- The part keeps a toothed belt from running off the free end of its drive pulley.
- Pulley: 24.3 mm outside, 12 mm long, with a 10 mm bore. Its end face is flat.
- Belt: 10 mm wide; its back runs at a diameter of 27.5 mm round the pulley, at 300 mm/s.
- The shaft ends 0.4 mm inside the pulley's end face and has an M4 thread in its centre.
- The pulley and what lies behind it on the shaft must be held together from this end.
- The belt's edge brushes the part lightly. Indoor use, no lubricant.
- Quantity: 600 a year.

One disc can do both jobs here: guide the belt and act as the washer that closes the stack. An M4 screw through its centre pulls it against the pulley's face. The shaft stops 0.4 mm short, so the screw clamps the pulley and not the shaft's end.

For that the hole is only 4.5 mm, the clearance size for M4, and the disc covers the pulley's 10 mm bore. The outside is 30 mm, which stands 1.25 mm above the belt's back all round. The thickness is 1.5 mm.

It is a flat ring, so it is laser-cut from 304 sheet without any tool and then tumbled, which takes off the burr that would fray the belt. Stainless needs no coating for the belt to wear through.

CAD program (OpenSCAD, mm):

```openscad
// Outer flange.

$fn = 96;

clearance_4 = 4.5;
pulley_flange = [30, 1.5]; // diameter, thickness
eps = 0.01;

hole = clearance_4;

difference() {
    cylinder(d = pulley_flange[0], h = pulley_flange[1]);
    translate([0, 0, -eps])
        cylinder(d = hole, h = pulley_flange[1] + 2 * eps);
}
```
